Under the deck of a pallet shuttle hangs a small plastic box that gathers the sensor leads. It needs a firm mounting on the underside of the deck.

- Deck: 4 mm mild steel sheet, flat there, welded and then powder coated. Its top must stay closed and smooth.
- Box: 120 g, base 162 × 20 mm, with two M4 × 8 screws 151 mm apart through ears 3 mm thick.
- The box must come off from below with a hex key.
- The deck rises and sinks 40 mm with each pallet.
- 200 a year.

The screws reach 5 mm past the box's ears, and the sheet is only 4 mm thick, so threads in the deck would let them through to the top. I weld on a piece of 20 × 6 mm flat bar, sawn to 162 mm, the size of the box's base. Its two M4 threads, 151 mm apart, take the full 5 mm of screw and leave 1 mm before the sheet. The deck isn't drilled here.

S235 matches the deck for welding and goes through the same coating, with a plug in each thread to keep the powder out. With a 120 g box, strength decides nothing here; the thickness comes from the screw's length alone. Flat bar needs one saw cut and two tapped holes, which is less work than a bent bracket.

The model, in OpenSCAD:

```openscad
// Pad for the box of sensor leads. z = 0 lies on the deck's underside, and z points down, toward the box.

$fn = 96;

HUB_PAD_T = 6;
EAR = 11;
HUB_BOX = [140, 20, 28];  // the size of the box's body without the ears
eps = 0.01;

HUB_EARS = [for (s = [-1, 1]) [s * (HUB_BOX[0] + EAR) / 2, 0]];
HUB_PAD = [HUB_BOX[0] + 2 * EAR, HUB_BOX[1], HUB_PAD_T];

module pad() {
    difference() {
        translate([-HUB_PAD[0] / 2, -HUB_PAD[1] / 2, 0])
            cube(HUB_PAD);
        for (p = HUB_EARS)
            translate([p[0], p[1], -eps])
                cylinder(d = 4, h = HUB_PAD_T + 2 * eps);
    }
}

pad();
```
